A robot vacuum's dust box, 160 × 120 mm with 20 mm corners and 1.5 mm walls, needs a cover that a thumb can open over a bin. Heights are from the box's rim. In the middle of each long side the box has a catch 8 mm wide that stands out 1.1 mm, with its underside 9 mm below the rim and a ramp above it. In the robot, two latches hold the closed box down against 3.5 N by catching the cover's long edges by 0.6 mm, at 1.5 mm above the rim; the robot's lid leaves 2 mm above the rim. There is free room beside the catches, and the filter inside stays 8.5 mm below the rim. It is washed with the box; 200,000 a year.

The latches set the thickness: a flat plate of 1.5 mm puts its top where they catch and stays 0.5 mm under the lid.

A lip, 4 mm deep and tapered by 10°, drops inside the walls, finds the rim and stiffens the plate. It stays clear of the filter.

On each long side hangs a loop, 15 mm wide, with a window that snaps over the catch. It springs out by 0.8 mm over 9.2 mm, a strain of 3 × 1.5 × 0.8 / (2 × 9.2²) = 2.1%. That is a lot for a stiff plastic opened every week, but polypropylene bears it. The tips flare out by 1.5 mm, so they ride onto the ramps when the cover is pressed down and give a thumb something to lift. The window's lower edge lies 9.2 mm below the rim, which leaves 0.2 mm of play under the catch: if it lay level with the catch's underside, a loop moulded 0.1 mm too short wouldn't click.

Both loops are in the middle, so the cover fits either way round. It is injection moulded, and the mould's halves meet in the windows, so no slide is needed.

CAD program (CadQuery, mm):

```python
"""Dust box cover. The box's rim is at z = 62, and the middle of its long sides at x = 22."""

import cadquery as cq

DRAFT = 1
SHUT_OFF = 3
THIN = 1.5  # thickness of the cover and of the box's walls
BIN_FRONT_X, BIN_REAR_X, BIN_HALF, BIN_ROUND = -58, 102, 60, 20
BIN_TOP_Z = 62
BIN_CATCH_X = (BIN_FRONT_X + BIN_REAR_X) / 2  # in the middle, so that the cover fits either way round
BIN_CATCH_Z = 53
BIN_CATCH_WIDE = 8
LOOP_WIDE = 15
LOOP_FLARE = 1.5
LOOP_PLAY = 0.2  # between the catch's underside and the window's lower edge, so that a short loop still clicks


def bin_outline(grow):
    """The dust box at its rim."""
    long = BIN_REAR_X - BIN_FRONT_X + 2 * grow
    return cq.Sketch().rect(long, 2 * (BIN_HALF + grow)).vertices().fillet(BIN_ROUND + grow)


def level(z):
    """A workplane at z, centred on the dust box."""
    return cq.Workplane("XY", origin=(BIN_CATCH_X, 0, z))


def blade(y0, y1, wide, z0, z1):
    """The room for a blade of the mould that reaches from z0 to a barb at z1, and shuts on the other half."""
    return level(z0).center(0, (y0 + y1) / 2).rect(wide, y1 - y0).extrude(z1 - z0, taper=SHUT_OFF)


LOOP_KNEE_Z, LOOP_TIP_Z = BIN_CATCH_Z - 1.4, BIN_CATCH_Z - 4.6
LOOP_INSIDE = [(BIN_HALF + 0.2, BIN_TOP_Z), (BIN_HALF + 0.32, LOOP_KNEE_Z), (BIN_HALF + 0.32 + LOOP_FLARE, LOOP_TIP_Z)]

top_z, lip_z = BIN_TOP_Z + THIN, BIN_TOP_Z - 4
cover = level(BIN_TOP_Z).placeSketch(bin_outline(0)).extrude(THIN)

# The tapered lip finds the box's rim
lip = level(BIN_TOP_Z).placeSketch(bin_outline(-THIN - 0.1)).extrude(lip_z - BIN_TOP_Z, taper=10)
hollow = level(lip_z).placeSketch(bin_outline(-2 * THIN - 0.2)).extrude(BIN_TOP_Z - lip_z, taper=DRAFT)
cover = cover.union(lip).cut(hollow)

# Two loops snap over the box's catches; their flared tips lead them on, and a thumb lifts them off there
tab_y0, tab_y1 = BIN_HALF - 1, LOOP_INSIDE[0][0] + THIN
tab = level(BIN_TOP_Z).center(0, (tab_y0 + tab_y1) / 2).rect(LOOP_WIDE, tab_y1 - tab_y0).extrude(THIN)
loop = (
    cq.Workplane("YZ", origin=(BIN_CATCH_X, 0, 0))
    .polyline(LOOP_INSIDE + [(y + THIN, z) for y, z in reversed(LOOP_INSIDE)])
    .close()
    .extrude(LOOP_WIDE, both=True)
    .intersect(blade(BIN_HALF - 1, BIN_HALF + 6, LOOP_WIDE, BIN_TOP_Z, LOOP_TIP_Z))
)
window = blade(BIN_HALF - 0.5, BIN_HALF + 3.2, BIN_CATCH_WIDE + 0.6, top_z, BIN_CATCH_Z - LOOP_PLAY)

for part in (tab, loop):
    cover = cover.union(part).union(part.mirror("XZ"))
cover = cover.cut(window).cut(window.mirror("XZ"))

result = cover
```
